In the switching mechanism of a circuit breaker, a steel lever 1.5 mm thick hangs between two steel links, each 1 mm thick, whose inner faces lie 0.9 mm either side of the lever's middle plane. This part is their common pivot: the links must stay together as one body while the lever turns freely between them, under up to 300 N across the pivot. Springs pass 3.1 mm from the middle plane on both sides, the holes in lever and links can follow the part, and 200,000 are needed a year.

The two jobs call for two diameters. A shoulder of 3.5 mm carries the lever, and 2.5 mm ends carry the links. The shoulder is 1.8 mm long against a lever of 1.5 mm, so riveting clamps the links to the shoulder and leaves the lever 0.3 mm of side play.

Each end is set to a head 3.5 mm across and 0.5 mm high. The finished rivet ends 2.4 mm from the middle plane, clear of the springs at 3.1 mm; a nut or a retaining ring would hardly fit.

The load shears two sections of 4.9 mm²: 300/9.8 = 31 MPa. On the lever it presses with 300/(3.5 × 1.5) = 57 MPa. Both are modest, so soft cold-heading steel C10C will do, and its ends must be soft to rivet. Cold heading forms the stepped shape without cutting, which suits 200,000 a year.

CAD program (CadQuery, mm):

```python
"""Link rivet."""

from math import copysign
import cadquery as cq

SIDES = (-1, 1)
JOURNAL_D = 3.5
TAIL_D = 2.5
LINK_T = 1
UPPER_X = 0.9

PEEN_RIM = 0.5
PEEN_H = 0.5


def tail(d, face, riveted):
    """The end of a rivet beyond a face, as set or as headed."""
    peened = d + 2 * PEEN_RIM
    width, height = (peened, PEEN_H) if riveted else (d, PEEN_H * (peened / d) ** 2)
    return cq.Workplane("XY", origin=(0, 0, face)).circle(width / 2).extrude(copysign(height, face))


riveted = True

out = UPPER_X + LINK_T

journal = cq.Workplane("XY").circle(JOURNAL_D / 2).extrude(UPPER_X, both=True)
result = journal.union(cq.Workplane("XY").circle(TAIL_D / 2).extrude(out, both=True))
for s in SIDES:
    result = result.union(tail(TAIL_D, s * out, riveted))
```
